We need the removable side of a crane wheel housing, 10,000 a year. It carries half the wheel load. Datum: axle in the cover's outer face; x along the rail, y up, z inward.
- The body meets it at z 10, with seats 30 across and 10.5 deep round two 21 F8 pin bores at (±87.5, 40).
- Bearing: standing inner ring 60 x 22 from z 13.55; 24.5 kN up, or 31.5 together with 5 kN sideways. A 35 mm shaft passes through.
- Wheel 150 across, its face at z 9, dished 4.5 deep inside radius 56 with a slope out to radius 64; its boss, 54 across, ends at z 32.5.
- M8 screws at (±58.5, 69.5) and (±77.5, -40); their nuts must not turn or stand out.
- M12 bolts at (±87.5, -20), M8 at (±92, 11).
- Loose nuts, 30 wide, reach 2.5 past the joint at x ±85, y 67 to 79.
- The carriage rests at y 85; the ends stay inside x ±110.
- It must come off evenly even when a buffer hides one end.

Half the wheel load enters here, so the cover has its own hub and its own top pads under the carriage. I cast it in A356 in a gravity die, age it to T6 and finish hub, spigots and joint in one set-up to keep them true to each other.

The hub is 59.98 mm with a 75 mm shoulder and a 40 mm opening. The 7.4 mm wall thickens to 11.9 round it, into the wheel's dish.

Two hollow spigots of 29.95 mm locate the cover. One is relieved 0.2 mm a side along the rail, so that it sets height only and does not fight the spacing of the seats.

Milled hexagons, 13.4 across and 7.2 deep, hold the M8 nuts. Pockets 3.5 mm deep clear the loose nuts. Two M12 threads at (±97.5, -5) take screws that push against the body and jack the cover off evenly.

CAD program (FreeCAD, mm):

```python
"""Cover."""

import math

import FreeCAD as App
import Part
from FreeCAD import Vector

LENGTH, WIDTH, TOP, BOTTOM = 220, 98, 85, 53.5
COVER_T = 10
STOCK = 1  # for machining
LOW_DRAFT = 2
SHELL_TOP = 83.8
EDGE_R = 3
PAD_X = 46
PAD_R = 2
PAD_STOCK = 1.8
COVER_SET_BACK = 0.6  # its ends stay behind the end faces; its top pads are flush, and bear
FIELD_W, FIELD_LOW, FIELD_HIGH, FIELD_SINK, FIELD_DRAFT = 132, -29, 55, 0.6, 15  # sunk field between the side pads
GROOVES, GROOVE_PITCH, GROOVE_W, GROOVE_DEPTH = 6, 21.5, 5.5, 1.8
PIN_AT, PIN_D = [(87.5, 40)], 21.03  # 21 F8
SIDE_AT, SIDE_D = [(87.5, -20)], 13
SCREW_AT, BRACKET_AT, SCREW_HOLE = [(58.5, 69.5), (77.5, -40)], [(92, 11)], 9
THROUGH = [(PIN_AT, PIN_D), (SIDE_AT, SIDE_D), (SCREW_AT + BRACKET_AT, SCREW_HOLE)]
PEG_AT, PEG_D, HEX_AF = [(97.5, -5)], 9.8, 14.2
HEX_DEPTH = 7.2
NUT_SINK, NUT_POCKET_AF, NUT_POCKET_R = 7.2, 13.4, 1.25  # milled pockets that keep the cover's nuts from turning
STUD_X = 85
HUB_BORE, HUB_MOUTH_R, HUB_DRAFT = 40, 5, 2  # opening for the drive shaft, at its inner end
HUB_D, HUB_END, LEAD_IN = 59.98, 31.5, 0.5  # bearing seat 60 g7: the standing inner ring slides on
SHOULDER_D, SHOULDER_Z = 72, 13.55  # 72 across as cast, 75 once faced; the shoulders take up part of the bearings' own end play, so that the balls steady the hubs
UNDERCUT_R, UNDERCUT_DEPTH = 2.5, 1  # a round undercut eases the hub's root
SPIGOT_D = 30
SPIGOT_H = 10
SPIGOT_PLAY = 0.05
SPIGOT_LEAD = 1
SPIGOT_RELIEF = 0.2  # off each side of one spigot, along the rail, so that it locates in height only
WALL, HUB_WALL, HUB_WALL_R = 8, 12.5, (55, 63)  # the side walls thicken toward the hubs, into the wheel's dished faces
ROOM_R = 78.5
ROOM_MOUTH = 136
MOUTH_R = 6
COVER_FILLET = 2.5
FLOOR = 6.5
CHANNEL_R = 2
POCKET_ROOM = 1
ROOF, CHANNEL_FLOOR, CHANNEL_W = 79, 65, 32  # top channel, parallel to the top face
M12 = 12


def both(points):
    """The places at both ends of the block."""
    return [(side * x, y) for x, y in points for side in (1, -1)]


def slope(length, angle):
    return length * math.tan(math.radians(angle))


def rectangle(length, width, x=0, y=0):
    """Corners of a rectangle about (x, y), counter-clockwise."""
    a, b = length / 2, width / 2
    return [(x - a, y - b), (x + a, y - b), (x + a, y + b), (x - a, y + b)]


def hexagon(across_flats, x, y):
    """Corners of a hexagon about (x, y), counter-clockwise."""
    r = across_flats / 2 / math.cos(math.radians(30))
    return [(x + r * math.cos(math.radians(a)), y + r * math.sin(math.radians(a))) for a in range(0, 360, 60)]


def rounded(points, radii):
    """A closed wire with a radius, or 0, at each corner."""
    count = len(points)
    bends = []
    for i, (p, r) in enumerate(zip(points, radii)):
        a = (points[i - 1] - p).normalize()
        b = (points[(i + 1) % count] - p).normalize()
        half = a.getAngle(b) / 2
        reach = r / math.tan(half)
        bends.append((p + a * reach, p + (a + b).normalize() * (r / math.sin(half) - r), p + b * reach))
    edges = []
    for i, (start, middle, end) in enumerate(bends):
        if radii[i]:
            edges.append(Part.Arc(start, middle, end).toShape())
        edges.append(Part.LineSegment(end, bends[(i + 1) % count][0]).toShape())
    return Part.Wire(edges)


def drafted(points, z, height, draft=LOW_DRAFT, radius=0):
    """A prism from z, up or down, that narrows away from its counter-clockwise outline."""
    wires = []
    for level, inset in (z, 0), (z + height, slope(abs(height), draft)):
        corners, radii = [], []
        for i, (x, y) in enumerate(points):
            p = Vector(x, y, level)
            before = (p - Vector(*points[i - 1], level)).normalize()
            after = (Vector(*points[(i + 1) % len(points)], level) - p).normalize()
            turn = before.cross(after).z
            corners.append(p + (after - before) * (inset / turn))
            radii.append(radius - math.copysign(inset, turn) if radius else 0)
        wires.append(rounded(corners, radii))
    return Part.makeLoft(wires, True, True)


def turned(points, radii):
    """A section of (radius, z) points, revolved about the axle."""
    section = rounded([Vector(x, 0, z) for x, z in points], radii)
    return Part.Face(section).revolve(Vector(0, 0, 0), Vector(0, 0, 1), 360)


def edges_at(shape, z):
    return [e for e in shape.Edges if abs(e.CenterOfMass.z - z) < 0.01]


def field():
    """The cross between the side pads."""
    a, b, end = PAD_X, FIELD_W / 2, LENGTH / 2
    return [(b, FIELD_LOW), (b, FIELD_HIGH), (a, FIELD_HIGH), (a, end), (-a, end), (-a, FIELD_HIGH),
            (-b, FIELD_HIGH), (-b, FIELD_LOW), (-a, FIELD_LOW), (-a, -end), (a, -end), (a, FIELD_LOW)]


def grooves(height):
    """Six grooves across each end."""
    x = LENGTH / 2 + GROOVE_W - GROOVE_DEPTH
    rows = [(TOP - BOTTOM) / 2 + (i - (GROOVES - 1) / 2) * GROOVE_PITCH for i in range(GROOVES)]
    return [drafted(rectangle(2 * GROOVE_W, GROOVE_W, *at), -STOCK, height, radius=GROOVE_DEPTH)
            for at in both([(x, y) for y in rows])]


def cover_blank():
    """The cover's outer form, as cast."""
    joint = COVER_T + STOCK
    top = TOP + PAD_STOCK
    outline = rectangle(LENGTH - 2 * COVER_SET_BACK, top + BOTTOM, 0, (top - BOTTOM) / 2)
    blank = drafted(outline, joint, -(joint + STOCK), radius=PAD_R + PAD_STOCK)
    blank = blank.makeFillet(EDGE_R, edges_at(blank, -STOCK))
    gap = drafted(rectangle(2 * PAD_X, TOP, 0, SHELL_TOP - STOCK + TOP / 2), -STOCK, joint + STOCK)
    return blank.cut(grooves(joint + STOCK) + [gap])


def hexagon_pockets(places, depth):
    return [drafted(hexagon(HEX_AF, x, y), -STOCK, STOCK + depth) for x, y in both(places)]


def side_hollows():
    """Cast from the side face: sunk field, bracket pockets, peg holes, and the hub's opening with its rounded mouth."""
    mouth = HUB_BORE / 2 + slope(HUB_END, HUB_DRAFT)
    opening = turned([(0, 0), (SHOULDER_D / 2, 0), (SHOULDER_D / 2, FIELD_SINK), (mouth, FIELD_SINK),
                      (HUB_BORE / 2, HUB_END + STOCK), (0, HUB_END + STOCK)],
                     [0, 0, 0, HUB_MOUTH_R, 0, 0])
    sunk = drafted(field(), -STOCK, STOCK + FIELD_SINK, FIELD_DRAFT, 1.5)
    depth = STOCK + HEX_DEPTH
    pegs = [Part.makeCone(PEG_D / 2, PEG_D / 2 - slope(depth, LOW_DRAFT), depth, Vector(x, y, -STOCK))
            for x, y in both(PEG_AT)]
    return [opening, sunk] + pegs + hexagon_pockets(BRACKET_AT, HEX_DEPTH)


def room_outline(z, inset):
    """The wheel's room seen along the axle: a circle that runs into the mouth with a radius on each side."""
    reach = ROOM_R + MOUTH_R
    r, mouth_r = ROOM_R - inset, MOUTH_R + inset
    angle = math.acos((ROOM_MOUTH / 2 + MOUTH_R) / reach)
    x, y = reach * math.cos(angle), -reach * math.sin(angle)  # centre of the mouth's radius
    points = [(r * math.cos(angle), -r * math.sin(angle)),
              (x - mouth_r * math.cos(angle / 2), y + mouth_r * math.sin(angle / 2)),
              (x - mouth_r, y),
              (x - mouth_r, -reach + inset)]
    right = [Vector(px, py, z) for px, py in points]
    left = [Vector(-px, py, z) for px, py in points]
    return Part.Wire([
        Part.Arc(right[0], Vector(0, r, z), left[0]).toShape(),
        Part.Arc(left[0], left[1], left[2]).toShape(),
        Part.LineSegment(left[2], left[3]).toShape(),
        Part.LineSegment(left[3], right[3]).toShape(),
        Part.LineSegment(right[3], right[2]).toShape(),
        Part.Arc(right[2], right[1], right[0]).toShape(),
    ])


def room(joint, draft, radius):
    """Cast from the joint face: the wheel's room, open below."""
    part = Part.makeLoft([room_outline(joint, 0), room_outline(WALL, slope(joint - WALL, draft))], True, True)
    return part.makeFillet(radius, edges_at(part, WALL))


def top_channels(joint, extra=0):
    return [drafted(rectangle(CHANNEL_W + 2 * extra, ROOF - CHANNEL_FLOOR + 2 * extra, x, y),
                    joint, FLOOR - joint, radius=CHANNEL_R + extra)
            for x, y in both([(STUD_X, (ROOF + CHANNEL_FLOOR) / 2)])]


def hub(joint, draft):
    """As cast, with its shoulder and the thick middle of the side wall, which ends at the housing's underside."""
    shoulder, root = SHOULDER_Z + STOCK, HUB_D / 2 + 1.5 * STOCK
    part = turned([(0, WALL), (HUB_WALL_R[1], WALL), (HUB_WALL_R[0], HUB_WALL), (SHOULDER_D / 2 + 3, HUB_WALL),
                   (SHOULDER_D / 2, shoulder), (root, shoulder), (root - 0.7, HUB_END + STOCK), (0, HUB_END + STOCK)],
                  [0, 0, 0, 0, 0, 2, 0, 0])
    lean = -BOTTOM + slope(HUB_END, draft)
    below = [(-BOTTOM, joint), (lean, joint + HUB_END), (-TOP, joint + HUB_END),
             (-TOP, joint - HUB_END), (lean, joint - HUB_END), (-BOTTOM, joint)]
    wire = Part.makePolygon([Vector(-LENGTH / 2, y, z) for y, z in below])
    return part.cut(Part.Face(wire).extrude(Vector(LENGTH, 0, 0)))


def cover_casting():
    joint = COVER_T + STOCK
    part = cover_blank().cut(room(joint, LOW_DRAFT, COVER_FILLET))
    part = part.cut(top_channels(joint, POCKET_ROOM))
    r = SPIGOT_D / 2 + 1.5 * STOCK
    spigots = [Part.makeCone(r, r - slope(SPIGOT_H, LOW_DRAFT), SPIGOT_H, Vector(x, y, joint))
               for x, y in both(PIN_AT)]
    part = part.multiFuse(spigots + [hub(joint, LOW_DRAFT)]).removeSplitter()
    return part.cut(side_hollows())


def side_cuts():
    """Machined on body and cover alike: side pads, bearing seat and through holes."""
    r, out, root = HUB_D / 2, SHOULDER_D / 2 + 3, SHOULDER_Z - UNDERCUT_DEPTH + UNDERCUT_R
    foot = r + UNDERCUT_R + math.sqrt(UNDERCUT_R**2 - (UNDERCUT_R - UNDERCUT_DEPTH)**2)
    lines = Part.makePolygon([Vector(x, 0, z) for x, z in [
        (foot, SHOULDER_Z), (out, SHOULDER_Z), (out, HUB_END + 2 * STOCK), (0, HUB_END + 2 * STOCK),
        (0, HUB_END), (r - LEAD_IN, HUB_END), (r, HUB_END - LEAD_IN), (r, root)]])
    undercut = Part.Arc(Vector(r, 0, root), Vector(r + UNDERCUT_R, 0, root - UNDERCUT_R), Vector(foot, 0, SHOULDER_Z))
    section = Part.Face(Part.Wire(lines.Edges + [undercut.toShape()]))
    cuts = [section.revolve(Vector(0, 0, 0), Vector(0, 0, 1), 360),
            Part.makeBox(2 * LENGTH, 2 * LENGTH, 2 * STOCK, Vector(-LENGTH, -LENGTH, -2 * STOCK))]
    for places, d in THROUGH:
        cuts += [Part.makeCylinder(d / 2, WIDTH, Vector(x, y, 0)) for x, y in both(places)]
    return cuts


def spigot(relief):
    r = (SPIGOT_D - SPIGOT_PLAY) / 2
    part = turned([(0, 0), (r, 0), (r, SPIGOT_H - SPIGOT_LEAD), (r - SPIGOT_LEAD, SPIGOT_H), (0, SPIGOT_H)], [0] * 5)
    if relief:
        part = part.translated(Vector(relief, 0, 0)).common(part.translated(Vector(-relief, 0, 0)))
    return part


cover = cover_casting()
cover = cover.cut(Part.makeBox(2 * LENGTH, LENGTH, 2 * LENGTH, Vector(-LENGTH, TOP, -LENGTH)))

height = SPIGOT_H + 2 * STOCK
joint_cut = Part.makeBox(2 * LENGTH, 2 * LENGTH, height, Vector(-LENGTH, -LENGTH, COVER_T))
joint_cut = joint_cut.cut(Part.makeCylinder(HUB_WALL_R[1], height, Vector(0, 0, COVER_T)))
cover = cover.cut(joint_cut)

spigots = [spigot(relief).translated(Vector(x, y, COVER_T))
           for (x, y), relief in zip(both(PIN_AT), (SPIGOT_RELIEF, 0))]
cover = cover.multiFuse(spigots).removeSplitter()
cover = cover.cut(side_cuts())

pockets = []
for x, y in both(SCREW_AT):
    corners = [Vector(px, py, 0) for px, py in hexagon(NUT_POCKET_AF, x, y)]
    pockets.append(Part.Face(rounded(corners, [NUT_POCKET_R] * 6)).extrude(Vector(0, 0, NUT_SINK)))
cover = cover.cut(pockets)

# tapped for two screws that jack the cover off evenly
cover = cover.cut([Part.makeCylinder(M12 / 2, WIDTH, Vector(x, y, 0)) for x, y in both(PEG_AT)])

result = cover.removeSplitter()
Part.show(result)
```
